- Houses three greased gear stages between a motor and a cam indexer's shaft. Indoors, 600 a year.
- Datum: x runs from the mounting face along the output axis; y runs from that axis along the motor side, at 90°.
- Mounting plate: four M10 screws on a 122 mm square. The machine bed lies 80 mm below the axis.
- Output: a Ø98.5 ring gear enters from the plate side, behind a cover with a Ø104 pilot and Ø132 flange. Outer bearing 68 × 15 at x 99, seal 55 × 7 at x 117, cap Ø62 × 7 ending at x 132.
- Bevel pinion axis x 64: bearings 47 × 14 at y 55 and 89.
- Lay shaft axis x 106: bearing 28 × 8 at y 101.
- Motor axis x 79: Ø110 bearing plate at y 147, motor face at y 163.5, four M8 on Ø140 at 45°.
- Peak output torque 103 N·m, either way.

The case has to hold three parallel shafts square to a fourth, and the bevel mesh depends on where those axes cross. I therefore keep it in one piece, stress-relieve it and cut all the crossing bores in one set-up, so no joint runs through them.

Sand-cast A356 suits 600 a year. A pressure die at an assumed €60,000 would add €100 to each case in the first year.

One core forms both gear rooms, with walls of about 7 mm. The 13 mm partition between them carries the lay bearing and the root of the pinion's bearing tube. Two 22 mm ports through it let the grease pass.

The Ø104 cover bore clears the ring gear by 2.7 mm a side, so the gear goes in whole. The body is cut back at the corners to let the M10 screws reach their lugs. These sit 86 mm from the axis, so each takes 103 / (4 × 0.086) = 300 N, which is little for an 18 mm lug.

The part in build123d (millimetres):

```python
"""Gear case."""

import math
from functools import cache
from build123d import *

PITCH = {2.5: 0.45, 3: 0.5, 4: 0.7, 5: 0.8, 6: 1, 8: 1.25, 10: 1.5, 16: 1.5}  # ISO 261; M16 is fine
TAP_DRILL = {2.5: 2.05, 3: 2.5, 4: 3.3, 5: 4.2, 6: 5, 8: 6.8, 10: 8.5, 16: 14.5}
CLEAR = {3: 3.4, 4: 4.5, 5: 5.5, 6: 6.6, 8: 9, 10: 11}  # ISO 273
SMALL_DOWEL = (4, 12)
DRAFT = 1
CAST_STOCK = 2.5
OUTPUT_BEARING = (40, 68, 15)  # ISO 15 6008
PINION_BEARING = (20, 47, 14)  # ISO 15 6204
LAY_BEARING = (12, 28, 8)  # ISO 15 6001
OUTPUT_SEAL = (40, 55, 7)  # DIN 3760
BORE_CLIP = (49.5, 1.75, 4.4, 6.4, 7.3, 2.5)
CLIP_PLAY = 0.1
CAST_FILLET = 4
CASE, CASE_DEPTH, CASE_LUG, CASE_CORNER, CASE_EDGE = 145, 124, 20, 10, 5
CASE_RECESS, CASE_BOLTS = 23, 122
BOLT_SEAT_D, BOLT_SEAT = 18, 18  # spot faces on the cast lugs
NECK, NECK_END, NECK_EDGE, NECK_ROOT_X, MOTOR_X = 119, 163.5, 7.5, 1.5, 79
CASE_BOSS_D = 75
CASE_BOSS = 8
SHAFT_CAP_D = 62
SHAFT_CAP_DEPTH = 7
SHAFT_CAP_GROOVE = (63, 1.85)
CASE_WALL, CASE_FLOOR, PARTITION, SHELF = 7, 25, (96, 109), (132, 147)
GREASE_PORTS, GREASE_PORT_D = [(110, -34), (110, 34)], 22  # cored through the partition
GEAR_COVER_D = 132
GEAR_COVER_PILOT = 104
GEAR_COVER_CIRCLE = 118
GEAR_COVER = (0.5, 10.5)
OUTER_BEARING_X = 99
SHIM = 1
OUTPUT_HUB_D = 82
OUTER_SEAL_X = 124
SEAL_STOP_D, OUTPUT_FLOAT = 51, 0.1  # the cover's shim sets the backlash and takes the thrust; the other leaves the float
BEARING_PLATE_D, BEARING_PLATE_SCREWS, BEARING_PLATE_DOWEL = 110, (20, 81), (-24, 41)
PINION_BEARINGS_Y = (55, 89)
PINION_SHIM = (40, PINION_BEARING[1] - 0.1, 0.5)  # one sets the mounting distance, the other takes up all end float
PINION_STACK_END = PINION_BEARINGS_Y[1] + PINION_BEARING[2]
PINION_SHOULDER_Y, BORE_CLIP_Y = PINION_BEARINGS_Y[0] - PINION_SHIM[2], PINION_STACK_END + PINION_SHIM[2]
HELICAL_CENTRES = 27
SPUR_MODULE = 1.5
LAY_TEETH = 14
SPUR_TEETH = 42
LAY_X = MOTOR_X + HELICAL_CENTRES
BEVEL_X = LAY_X - SPUR_MODULE * (LAY_TEETH + SPUR_TEETH) / 2
MOTOR_BOLT_CIRCLE = 140
UP = (Align.CENTER, Align.CENTER, Align.MIN)
DOWN = (Align.CENTER, Align.CENTER, Align.MAX)


def seat(origin, axis, across=None):
    """A place whose z lies along axis and whose x lies along across."""
    return Location(Plane(origin, x_dir=across, z_dir=axis))


def spaced(angles):
    """A list of angles, or a count of them evenly spaced from +x."""
    return [360 * k / angles for k in range(angles)] if isinstance(angles, int) else angles


def on_circle(d, angles, z=0, down=False):
    """Places on a hole circle."""
    return [Rot(0, 0, a) * Pos(d / 2, 0, z) * Rot(180 * down, 0, 0) for a in spaced(angles)]


def between(count):
    """Evenly spaced angles that straddle the x axis."""
    return [360 * (k + 0.5) / count for k in range(count)]


def half_section(*corners, zero=0):
    """Outline of a turned piece: (diameter, station), with a third size for a chamfer or, if negative, a radius."""
    with BuildSketch(Plane.XZ) as section:
        Polygon(*[(c[0] / 2, c[1] - zero) for c in corners], align=None)
        for d, z, size in [c for c in corners if len(c) == 3]:
            corner = section.vertices().sort_by_distance((d / 2, z - zero, 0))[0]
            if size > 0:
                chamfer(corner, size)
            else:
                fillet(corner, -size)
    return section.sketch


@cache
def blind_hole(d, depth, drill, drill_depth):
    """A tapped or reamed hole down from z = 0, with its pilot hole and drill point."""
    with BuildPart() as hole:
        revolve(half_section((0, 0), (d, 0), (d, -depth), (drill, -depth), (drill, -drill_depth), (0, -drill_depth - 0.18 * drill)), Axis.Z)
    return hole.part


def tap(places, d, depth):
    with Locations(*places):
        add(blind_hole(d, depth, TAP_DRILL[d], depth + 2 * PITCH[d]), mode=Mode.SUBTRACT)


def drill(places, d, depth):
    with Locations(*places):
        Cylinder(d / 2, depth, align=DOWN, mode=Mode.SUBTRACT)


def lead_in(mouth, d, size):
    with Locations(mouth):
        Cone(d / 2, d / 2 + size, size, align=DOWN, mode=Mode.SUBTRACT)


def upright(part):
    """The faces that need draft along z."""
    return part.faces().filter_by(lambda face: abs(face.normal_at().Z) < 0.001)


def cast_boss(d, wall, top):
    """Half section of a boss that stands on a cast wall, with its fillets."""
    foot, behind = d + 2 * CAST_FILLET + 1, wall + math.copysign(1, wall - top)
    return half_section((0, behind), (foot, behind), (foot, wall), (d, wall, -CAST_FILLET), (d - 1, top, -2), (0, top))


CASE_HOLES = list(GridLocations(CASE_BOLTS, CASE_BOLTS, 2, 2))


def along_output(x, way=1):
    """A place on the gearhead's output axis."""
    return seat((x, 0, 0), (way, 0, 0), (0, 1, 0))


def along_neck(x, y, way=1):
    """A place on one of the gearhead's shafts that lie along the motor."""
    return seat((x, y, 0), (0, way, 0), (1, 0, 0))


def case_outline(inset, back, lean=0):
    """Upper half of the gear case across its output axis: a square with a recess for a bolt at each corner."""
    outer, inner, slope = CASE / 2 - inset, CASE / 2 - CASE_RECESS - inset, math.tan(math.radians(lean))
    foot, head = inner + slope * CASE_RECESS / 2, inner - slope * CASE_RECESS / 2
    with BuildSketch() as outline:
        with BuildLine():
            FilletPolyline((back, 0), (back, inner), (foot, inner), (head, outer), (-head, outer), (-foot, inner),
                           (slope * (inner - CASE / 4) - outer, inner), (-slope * CASE / 4 - outer, 0), close=True,
                           radius=[0, 0, CASE_CORNER + inset, CASE_EDGE, CASE_EDGE, CASE_CORNER + inset, CASE_EDGE, 0])
        make_face()
    return outline.sketch


def neck_side(y):
    """The x of the neck's slanted side."""
    return NECK_ROOT_X + (MOTOR_X - NECK / 2 - NECK_ROOT_X) * (y - CASE / 2) / (NECK_END - CASE / 2)


def make_gear_case_skin():
    """The outside of the casting with its stock. The mould parts through the shafts; sizes hold half way up the draft."""
    far, front, end, split_x = MOTOR_X + NECK / 2, CASE / 2, NECK_END + CAST_STOCK, CASE_LUG + 2 * CASE_EDGE
    neutral, root = Plane.XY.offset(CASE / 4), CASE / 2 - 2
    with BuildPart() as body:
        extrude(Plane.YZ.offset(CASE_LUG / 2) * case_outline(0, front + 2 * CASE_EDGE, DRAFT), CASE_DEPTH)
        split(bisect_by=Plane(Pos(CASE_DEPTH, 0, CASE / 4) * Rot(0, 90 - DRAFT, 0)), keep=Keep.BOTTOM)
        fillet([edge for edge in body.faces().sort_by(Axis.X)[-1].edges() if edge.center().Z > 1 and edge.center().Y < front], CASE_EDGE - 0.1)
    with BuildPart() as lugs:
        with Locations((-CAST_STOCK, 0)):
            Box(CASE_LUG + CAST_STOCK, CASE, CASE / 2, align=(Align.MIN, Align.CENTER, Align.MIN))
        draft(upright(lugs), neutral, DRAFT)
        fillet(lugs.edges().filter_by(Axis.X).group_by(Axis.Z)[-1], CASE_CORNER)
    with BuildPart() as neck:
        with BuildSketch():
            Polygon((CASE_LUG - 1, front), (far, front), (far, end), (split_x - 1, end), align=None)
        extrude(amount=NECK / 2)
        draft(upright(neck).sort_by(Axis.X)[1:], neutral, DRAFT)
        fillet(neck.edges().group_by(Axis.Z)[-1].sort_by(Axis.X)[-1], NECK_EDGE)
        fillet(neck.faces().sort_by(Axis.Y)[0].edges().sort_by(Axis.Z)[-1], CASE_EDGE)
    with BuildPart() as flare:  # the neck widens toward the case
        with BuildSketch():
            Polygon((neck_side(root), root), (CASE_LUG - 1, root), (split_x, end), (neck_side(end), end), align=None)
        extrude(amount=NECK / 2)
        draft(upright(flare).sort_by(Axis.Y)[-1:] + upright(flare).sort_by(SortBy.AREA)[-1:], neutral, DRAFT)
        fillet(flare.edges().group_by(Axis.Z)[-1].sort_by(SortBy.LENGTH)[-1], NECK_EDGE)
    with BuildPart() as skin:
        add([body.part, lugs.part, neck.part, flare.part])
        mirror(about=Plane.XY)
        boss = half_section((0, -1), (CASE_BOSS_D, -1), (CASE_BOSS_D - 1, CASE_BOSS - 1.5, -2.5), (SHAFT_CAP_D, CASE_BOSS), (0, CASE_BOSS + 1))
        revolve(along_output(CASE_DEPTH) * boss, Axis.X)
    return skin.part


def make_gear_case_rooms():  # the bevel room and the gear room, with the partition between them
    far = MOTOR_X + NECK / 2 - CASE_WALL
    with BuildPart() as neck:
        with BuildSketch():
            for start, end in ((CASE / 2 + CASE_WALL, PARTITION[0]), (PARTITION[1], SHELF[0])):
                Polygon((neck_side(start) + CASE_WALL + 1, start), (far, start), (far, end), (neck_side(end) + CASE_WALL + 1, end), align=None)
        extrude(amount=NECK / 2 - CASE_WALL, both=True)
        fillet(neck.edges(), CAST_FILLET)
    with BuildPart() as rooms:
        extrude(Plane.YZ.offset(CASE_FLOOR) * case_outline(CASE_WALL, PARTITION[0] - CASE_EDGE), CASE_DEPTH - CASE_WALL - CASE_FLOOR)
        mirror(about=Plane.XY)
        fillet(rooms.edges().filter_by(Plane.YZ).sort_by(Axis.Y)[:-2], CAST_FILLET)
        add(neck.part)
        with BuildSketch(along_neck(MOTOR_X, SHELF[0] - CAST_FILLET)):  # opening between the shelves of the bearing plate
            Circle(BEARING_PLATE_D / 2 - 4.5)
            Rectangle(BEARING_PLATE_D, BEARING_PLATE_SCREWS[1] - 12, mode=Mode.INTERSECT)
            fillet(vertices(), 8)
        extrude(amount=NECK_END - SHELF[0] + CAST_FILLET)
        with Locations(*[along_neck(x, PARTITION[0]) * Pos(0, z) for x, z in GREASE_PORTS]):
            Cylinder(GREASE_PORT_D / 2, PARTITION[1] - PARTITION[0], align=UP)
        hub, tube = along_output(0), along_neck(BEVEL_X, 0)  # of the outer bearing and of the bevel pinion
        revolve(hub * cast_boss(OUTPUT_HUB_D, CASE_DEPTH - CASE_WALL, OUTER_BEARING_X), hub.z_axis, mode=Mode.SUBTRACT)
        revolve(tube * cast_boss(PINION_BEARING[1] + 2 * CASE_WALL + 1, PARTITION[0], PINION_SHOULDER_Y - 3), tube.z_axis, mode=Mode.SUBTRACT)
    return rooms.part


BEARING_PLATE_HOLES = list(GridLocations(*BEARING_PLATE_SCREWS, 2, 2))
COVER_FACE, HUB_FACE, SHELF_FACE = along_output(GEAR_COVER[1], -1), along_output(OUTER_BEARING_X, -1), along_neck(MOTOR_X, SHELF[1])
CAP_FLOOR_X = CASE_DEPTH + CASE_BOSS - SHAFT_CAP_DEPTH
CAP_FACE, CAP_FLOOR = along_output(CASE_DEPTH + CASE_BOSS), along_output(CAP_FLOOR_X)
PINION_FACE, LAY_FACE, MOTOR_FACE = along_neck(BEVEL_X, PARTITION[1]), along_neck(LAY_X, PARTITION[1]), along_neck(MOTOR_X, NECK_END)
CASE_BORES = [  # mouth, diameter, depth, lead-in; H7, the seal's H8
    (along_output(0, -1), GEAR_COVER_D + 1, GEAR_COVER[1], 0), (COVER_FACE, GEAR_COVER_PILOT, CASE_FLOOR - GEAR_COVER[1] + 1, 1),
    (CAP_FACE * Pos(0, 0, 2 * CAST_STOCK), SHAFT_CAP_D, SHAFT_CAP_DEPTH + 2 * CAST_STOCK, 0), (CAP_FLOOR, SEAL_STOP_D, CAP_FLOOR_X - OUTER_BEARING_X, 0),
    (CAP_FLOOR, OUTPUT_SEAL[1], CAP_FLOOR_X - OUTER_SEAL_X + OUTPUT_SEAL[2], 1),
    (HUB_FACE, OUTPUT_BEARING[1], OUTPUT_BEARING[2] + SHIM + OUTPUT_FLOAT, 0.7), (MOTOR_FACE, BEARING_PLATE_D, NECK_END - SHELF[1], 1),
    (PINION_FACE, PINION_BEARING[1] - 6, PARTITION[1] - PINION_SHOULDER_Y + 4, 0), (PINION_FACE, PINION_BEARING[1], PARTITION[1] - PINION_SHOULDER_Y, 0.7),
    (LAY_FACE, LAY_BEARING[1] - 6, PARTITION[1] - PARTITION[0] + CAST_FILLET, 0), (LAY_FACE, *LAY_BEARING[1:], 0.7)]
CASE_THREADS = [  # places, size, depth
    ([COVER_FACE * hole for hole in on_circle(GEAR_COVER_CIRCLE, 6)], 5, 9), ([SHELF_FACE * hole for hole in BEARING_PLATE_HOLES], 5, 10.5),
    ([MOTOR_FACE * hole for hole in on_circle(MOTOR_BOLT_CIRCLE, between(4))], 8, 17)]
CASE_LUG_HOLES = [along_output(CASE_LUG) * hole for hole in CASE_HOLES]

skin, rooms = make_gear_case_skin(), make_gear_case_rooms()
with BuildPart() as case:
    add(skin)
    add(rooms, mode=Mode.SUBTRACT)
    split(bisect_by=Plane.YZ)
    split(bisect_by=Plane(MOTOR_FACE), keep=Keep.BOTTOM)
    drill(CASE_LUG_HOLES, CLEAR[10], CASE_LUG)
    drill(CASE_LUG_HOLES, BOLT_SEAT_D, CASE_LUG - BOLT_SEAT)
    for mouth, d, depth, chamfered in CASE_BORES:
        drill([mouth], d, depth)
        if chamfered:
            lead_in(mouth, d, chamfered)
    drill([along_neck(BEVEL_X, BORE_CLIP_Y - CLIP_PLAY, -1)], BORE_CLIP[0], BORE_CLIP[1] + CLIP_PLAY)
    drill([along_output(CAP_FLOOR_X, -1)], *SHAFT_CAP_GROOVE)
    for places, d, depth in CASE_THREADS:
        tap(places, d, depth)
    drill([SHELF_FACE * Pos(*BEARING_PLATE_DOWEL)], SMALL_DOWEL[0], SMALL_DOWEL[1] / 2 + 1)  # H7

result = case.part
```
